- Lifts one corner of a ball-caged quadcopter, turning anticlockwise seen from above.
- Size class: 3 inch diameter.
- Datum: the motor's top face, a flat 8.6 mm across, on the axis.
- A 1.48 mm pin stands 4 mm up from it and centres the part.
- Two M2 screws, 8 long under the head, are 5 mm apart; 3 mm of each belongs in the motor.
- At the blades' height the nearest cage strut is 47 mm from the axis, the next propeller's axis 86 mm.
- Duty: about 18,000 rpm in a hover; up to 35,000 rpm, at 0.05 N m and about 4 N of thrust.
- It will hit things at speed and should bend before it shatters.
- 6,000 a year of this hand.

Twisted blades in these numbers call for injection moulding, and polycarbonate takes knocks without shattering. Three blades share the load within the fixed diameter.

The blades stand at 35° near three quarters of the radius, a pitch of 2π x 29 x tan 35° = 128 mm. Whether that draws 0.05 N m at 35,000 rpm needs a thrust test. The chord is 11.3 at its widest and narrows to 5.4 at the tip.

Thickness falls from 2.1 at the root to 1.1 at the tip, which keeps the tips light, while the outer blade is still thick enough for the melt to fill. The trailing edge is 0.4 measured along the axis, about 0.3 across the blade. The sections' middles lie close to one radius, so their own pull hardly bends the root.

The hub is 9.5 across and 5 high, which leaves the screws their 3 mm in the motor. Its 1.5 bore is reamed to sit closely on the pin. The screw holes are 2.2, so they do not fight the centring.

Within a 4.4 circle round each screw hole, nothing stands above the hub's top. Left whole, one blade root stands 0.3 above it and reaches about 0.35 under a screw's head, 3.8 across, which then cannot seat flat. The circle leaves 0.3 all round the head.

CAD program (FreeCAD, mm):

```python
"""Propeller CCW."""

import FreeCAD as App
import Part
from FreeCAD import Vector
from math import cos, pi, radians, sin, sqrt, tan

DRAFT = 1
M2_CLEAR = 2.2
PROP_HUB_D, PROP_HUB_H, PROP_SCREWS, PROP_BORE = 9.5, 5, 5, 1.5
SCREW_SEAT_D = 4.4  # kept clear of the blades, for a head 3.8 across
BLADES, BLADE_EDGE, CAMBER = 3, 0.4, 0.04
BLADE_NOSE, BLADE_TAPER = 0.25, 8  # the round nose's share of the chord, and the power by which the section thins to its trailing edge
BLADE = [(3.7, 5, 36, 2.1, 0, 3), (10, 9, 39, 1.5, 0.1, 3.1), (17, 11.3, 39, 1.3, 0.2, 3.2), (23, 11.3, 38, 1.2, 0.1, 3.3),
         (29, 10, 35, 1.15, -0.2, 3.4), (34, 8, 31, 1.1, -0.6, 3.4), (37.9, 5.4, 28, 1.1, -1.1, 3.4)]  # the outer third keeps a wall over 1


def camber_line(station, hand, steps=16):
    """(y, z, half thickness) from the trailing to the leading edge of a blade that points along x."""
    _, chord, angle, thick, sweep, height = station
    line = []
    for s in (sin(pi / 2 * k / steps) for k in range(steps + 1)):
        aft, along, full = 1 - s, (s - 0.5) * chord, thick / cos(radians(angle))
        if aft < BLADE_NOSE:
            deep = full * sqrt(1 - (1 - aft / BLADE_NOSE) ** 2)
        else:
            deep = full - (full - BLADE_EDGE) * ((aft - BLADE_NOSE) / (1 - BLADE_NOSE)) ** BLADE_TAPER
        line.append((hand * (sweep + along * cos(radians(angle))), height + along * sin(radians(angle)) + CAMBER * chord * sin(pi * s), deep / 2))
    return line


hand = 1
bore = PROP_BORE

sections = []
for station in BLADE:
    line = camber_line(station, hand)
    skin = [(y, z + t) for y, z, t in line] + [(y, z - t) for y, z, t in line[-2::-1]]
    points = [Vector(station[0], y, z) for y, z in skin]
    curve = Part.BSplineCurve()
    curve.interpolate(Points=points, Parameters=[float(k) for k in range(len(points))])
    sections.append(Part.Wire([curve.toShape(), Part.makeLine(points[-1], points[0])]))
blade = Part.makeLoft(sections, True, False, False, 8)

half = PROP_HUB_H / 2
hub_r = PROP_HUB_D / 2
end_r = hub_r - half * tan(radians(DRAFT))
propeller = Part.makeCone(end_r, hub_r, half)
upper = Part.makeCone(hub_r, end_r, half, Vector(0, 0, half))
blades = [blade.rotated(Vector(0, 0, 0), Vector(0, 0, 1), 360 / BLADES * k) for k in range(BLADES)]
propeller = propeller.multiFuse([upper] + blades).removeSplitter()

for y in (-PROP_SCREWS / 2, PROP_SCREWS / 2):
    propeller = propeller.cut(Part.makeCylinder(SCREW_SEAT_D / 2, PROP_HUB_H, Vector(0, y, PROP_HUB_H)))  # one blade root rises under a screw's head
propeller = propeller.cut(Part.makeCylinder(bore / 2, PROP_HUB_H))
for y in (-PROP_SCREWS / 2, PROP_SCREWS / 2):
    propeller = propeller.cut(Part.makeCylinder(M2_CLEAR / 2, PROP_HUB_H, Vector(0, y, 0)))

result = propeller.removeSplitter()
Part.show(result)
```
